In the hub of a furnace shutter, a bearing housing sits above and the root of the swinging arm below, their faces 33 mm apart. This part joins them and turns with them.

Both neighbours are centred on the swing axis. The housing is 75 mm across, with six M6 threads on a 62 mm circle. Its 47 mm bore holds two bearings and, under their outer rings, a shim of 37 mm bore. Below the shim 2.00 mm of depth is left. The outer rings must be clamped there with 0.02 mm of nip. The arm root has a recess 47 mm across and 2.5 mm deep, and holes that match the six threads.

Inside, a damper 36 mm across stands 15 mm up from the arm root, and a shaft nut of 32 mm hangs 7.5 mm down from the housing. The closed shutter bends the hub with 66 N m. The whole shutter is short of mass margin. Clean room, no paint; 120 a year.

The part is a thick ring, and its load is slight: 66 N m over a section of 75 mm with a 40 mm bore is under 2 MPa. Mass matters more. About 99 cm³ of 6061 weighs 0.27 kg, against 0.8 kg in steel. The ring is turned, drilled and anodised, which gives a clean surface without paint.

A short pilot of 46.96 mm at each end centres it in the 47 mm recesses. The upper pilot is 2.02 mm high for a depth of 2.00 mm, so tightening the hub nips the bearings' outer rings by 0.02 mm and no clamping ring is needed. The lower pilot is 2 mm high in a 2.5 mm recess. It never touches bottom, so the flat faces carry the moment.

The 40 mm bore clears the damper by 2 mm and the nut by 4 mm all round, and still leaves the pilot about 3 mm of width to press on the shim. Six 6.6 mm holes let long M6 screws pass from the arm root to the housing.

CAD program (build123d, mm):

```python
"""Hub spacer."""

import math
from build123d import *

CLEAR = {2: 2.4, 3: 3.4, 4: 4.5, 5: 5.5, 6: 6.6, 8: 9}
PLAY = 0.04
HUB_D = 75
HUB_H = 33
HUB_PCD, HUB_PILOT, HUB_BORE = 62, 2, 40
BEARING_D = 47
SHIM_NIP = 0.02
LOW = (Align.CENTER, Align.CENTER, Align.MIN)


def circle(d, count, start=0, at=(0, 0)):
    turns = [math.radians(start + 360 * k / count) for k in range(count)]
    return [(at[0] + d / 2 * math.cos(a), at[1] + d / 2 * math.sin(a)) for a in turns]


HUB_SCREWS = circle(HUB_PCD, 6)

r, pilot, bore = HUB_D / 2, (BEARING_D - PLAY) / 2, HUB_BORE / 2
with BuildPart() as spacer:
    Cylinder(r, HUB_H, align=LOW)
    chamfer(spacer.edges().filter_by(GeomType.CIRCLE), 0.5)
    with Locations((0, 0, -HUB_PILOT)):  # the upper pilot clamps the bearings' outer rings
        Cylinder(pilot, HUB_H + 2 * HUB_PILOT + SHIM_NIP, align=LOW)
    rims = spacer.edges().sort_by(Axis.Z)
    chamfer([rims[0], rims[-1]], 0.4)
    Hole(bore)
    with Locations(*HUB_SCREWS):
        Hole(CLEAR[6] / 2)

result = spacer.part
```
